- Job: upper piece of a six-rotor aircraft's centre frame. It ties six arm brackets together, 40 mm above a lower plate.
- Positions are from the centre and repeat every 60°; "±" is sideways.
- Bracket: two pegs, 3 mm across and 1.8 mm high, at radius 127, ±13.6; two M2.5 screws at radius 118, ±14.
- Pillar: 8 mm end flange and M2.5 screw at radius 80.5.
- Arm lock: 6 mm pivot at radius 126, pulled outward when locked; a ball plunger with a 5 mm body at radius 115.8.
- The raised arm's face stands at radius 137.1.
- A cover 112 mm across must lift out through the middle.
- Load: each bracket pushes straight inward with 190 N.
- Outdoors, dry. 1,500 a year.

All the load lies in the plane, so a flat plate does the job: 2 mm carbon fibre, routed together with its holes.

The six inward pushes balance each other round a ring 19.5 mm wide. Six tips reach out to radius 136 to carry the brackets, and blend into the ring with R20. Six tongues reach in to radius 74 for the pillars. The space between them stays open, and the 112 mm cover passes with 18 mm to spare on the radius.

The pegs take the shear, so their holes are close, 3.1 mm, while the M2.5 screws get 2.9 mm. Each peg bears with 95 / (3 × 1.8) = 18 MPa. At 2 mm the plate is just thicker than the pegs are high, so they don't stand proud.

The lock's pivot hole is 6.2 mm and sits 0.1 mm inward. When the lock pulls its pivot against the outer side, the pivot is at its true radius.

The model, in CadQuery:

```python
"""Ring plate."""

import math
import cadquery as cq

CLEAR = {2: 2.4, 2.5: 2.9, 3: 3.4, 4: 4.05, 5: 5.1}  # hole for each screw
plunger_d = 5
ARMS = 6
plate_t = 2
tip_r, tip_w, ring_r, ring_bore, tongue_r = 136, 32, 113, 93.5, 74
pillar_r = 80.5
column_r, column_y = 118, 14
hinge_r = 142
peg_x = -15
peg_y = 13.6
peg_d = 3
knob_r = 126
spigot_d = 6
spigot_play = 0.2
knob_detent = 10.2

ARM_ANGLES = [360 * k / ARMS for k in range(ARMS)]


def polar(r, angle):
    return r * math.cos(math.radians(angle)), r * math.sin(math.radians(angle))


def on_arms(x, y=0):
    """The point (x, y) of the first arm, repeated on every arm."""
    r, turn = math.hypot(x, y), math.degrees(math.atan2(y, x))
    return [polar(r, a + turn) for a in ARM_ANGLES]


def at_radius(r):
    return lambda e: abs(math.hypot(e.Center().x, e.Center().y) - r) < 0.01


pillars = on_arms(pillar_r)
columns = on_arms(column_r, -column_y) + on_arms(column_r, column_y)
pegs = on_arms(hinge_r + peg_x, -peg_y) + on_arms(hinge_r + peg_x, peg_y)

tip = (
    cq.Workplane("XY")
    .polyline([(100, -35), (tip_r, -tip_w / 2), (tip_r, tip_w / 2), (100, 35)])
    .close()
    .extrude(plate_t)
    .edges("|Z and >X")
    .fillet(3)
)
frame = cq.Workplane("XY").circle(ring_r).extrude(plate_t)
for a in ARM_ANGLES:
    frame = frame.union(tip.rotate((0, 0, 0), (0, 0, 1), a))
frame = frame.edges("|Z").filter(at_radius(ring_r)).fillet(20)

tongue = (
    cq.Workplane("XY")
    .polyline([(tongue_r, -7), (100, -19), (100, 19), (tongue_r, 7)])
    .close()
    .extrude(plate_t)
    .edges("|Z and <X")
    .fillet(3)
)
opening = cq.Workplane("XY").circle(ring_bore).extrude(plate_t)
for a in ARM_ANGLES:
    opening = opening.cut(tongue.rotate((0, 0, 0), (0, 0, 1), a))
opening = opening.edges("|Z").filter(at_radius(ring_bore)).fillet(6)

plate = (
    frame.cut(opening)
    .faces(">Z")
    .workplane(origin=(0, 0, 0))
    .pushPoints(pillars + columns)
    .hole(CLEAR[2.5])
    .pushPoints(pegs)
    .hole(peg_d + 0.1)
    .pushPoints(on_arms(knob_r - spigot_play / 2))
    .hole(spigot_d + spigot_play)  # the locked arm pulls the spigot against the outer side
    .pushPoints(on_arms(knob_r - knob_detent))
    .hole(plunger_d + 0.1)
)

result = plate
```
